- Wear face inside an aluminium tool coupling: a robot's lock grips under it and pulls the tool up.
- Seat: Ø38 H7, 5 mm high, open from below; it ends above at a shoulder with a Ø31.8 bore.
- Through it passes the robot's boss, Ø31.5 h6, which must slide freely but without noticeable play.
- The lock bears from below on a 45° face at the bore's edge.
- Nothing else may hold the ring, and it must not drop out between 0 and 40 °C.
- 50,000 changes in sanding dust; 300 a year.

Repeated locking in dust calls for a hard, rustproof face, so the ring is 420 stainless: turned with stock, hardened to 52 HRC, then ground on its outside, bore, seat and locking face.

Only the fit keeps it up. The outside is 38.07 h6, which is 0.029 to 0.07 mm tight in the H7 seat. Aluminium grows more than this steel: 13 × 10⁻⁶ × 38 mm × 20 K is 0.010 mm at 40 °C, so at least 0.019 mm remains.

Pressing closes the bore by up to about 0.04 mm. It is therefore ground to 31.58 mm, to leave at least about 0.04 mm over the 31.5 mm boss.

The height is 4.5 mm, inside the 5 mm seat. The upper face meets the shoulder, so the lock's pull presses the ring home. Its upper outer edge has a 0.6 mm chamfer to clear the seat's corner. The locking face is a 45° cone, 1.2 mm high.

The part in FreeCAD (millimetres):

```python
"""Lock ring."""

import FreeCAD as App
import Part
from FreeCAD import Vector

LEAD_IN = 0.3  # chamfer of the lower outer edge and the bore's upper edge
RING_BORE = 31.5 + 0.08
RING_D, RING_H, RING_CONE = 38, 4.5, 1.2  # seat, and the face on which the lock bears
RING_PRESS = 0.07  # ground h6 for an H7 seat; the fit alone keeps it up against its lip, in a warm body too


def turned(points):
    """A half section, (radius, z), revolved about z."""
    corners = [Vector(r, 0, z) for r, z in points]
    section = Part.Face(Part.makePolygon(corners + corners[:1]))
    return section.revolve(Vector(0, 0, 0), Vector(0, 0, 1), 360)


def ring_section():
    """From the underside, round the outside to the bore."""
    inner, outer = RING_BORE / 2, (RING_D + RING_PRESS) / 2
    return [(outer - LEAD_IN, 0), (outer, LEAD_IN), (outer, RING_H - 0.6), (outer - 0.6, RING_H),
            (inner + LEAD_IN, RING_H), (inner, RING_H - LEAD_IN), (inner, RING_CONE), (inner + RING_CONE, 0)]


ring = turned(ring_section())

result = ring
Part.show(result)
```
